This is the pivot on which a humanoid robot's foot tips up and down. It joins the shin's fork to a small cross piece. A second pin, for sideways tilt, passes through the cross piece at right angles.

Measured from the ankle's centre:
- The fork's bushes have a 16.02 mm bore and run from 10.1 to 18 mm on each side.
- The cross piece is 20 mm wide, with a 16 mm bore.
- The second pin is 9.98 mm in diameter and its axis meets this one at the centre. It has a flat, 0.5 mm deep and 7 mm long, that faces one end of this part.
- The two pins must hold each other in place, yet come apart for service from outside.
- Load: 5.5 kN vertically, and up to 100 N m of twist about the vertical.
- 40 a year.

The vertical load puts 2.75 kN on each bush. The twist adds 100 N m / 28.1 mm = 3.6 kN sideways, so a bush can see 4.5 kN, or 36 MPa over 16 × 7.9 mm. That suits a lined bush on a smooth steel journal.

I turn the pin from 42CrMo4 to 15.97 mm, which slides into the cross piece and runs in the bushes with 0.05 mm of play. It is 36 mm long, flush with the fork's outer faces, and chamfered 0.6 mm for entry.

A reamed 10 mm cross hole takes the second pin, which then stops this one from sliding or turning in the cross piece. An M6 thread runs from one end into that hole, for a set screw that bears on the flat. Backing it off frees the second pin, and drawing that one out frees this one. At the fork's inner face the threaded section still has about 170 mm², so shear is 26 MPa.

CAD program (CadQuery, mm):

```python
"""Pitch pin. The roll pin slides through it and locks it, and is locked in turn by the set screw in its end."""

import cadquery as cq

SHIN_X = 18
PITCH_PIN = 16
ROLL_PIN = 10
PIN_LOCK = (6, 12)

pin = (
    cq.Workplane("XY")
    .cylinder(2 * SHIN_X, (PITCH_PIN - 0.03) / 2)
    .edges("%CIRCLE")
    .chamfer(0.6)
    .faces(">Z")
    .workplane()
    .hole(PIN_LOCK[0], SHIN_X)
    .cut(cq.Workplane("XZ").circle(ROLL_PIN / 2).extrude(PITCH_PIN, both=True))
)

result = pin
```
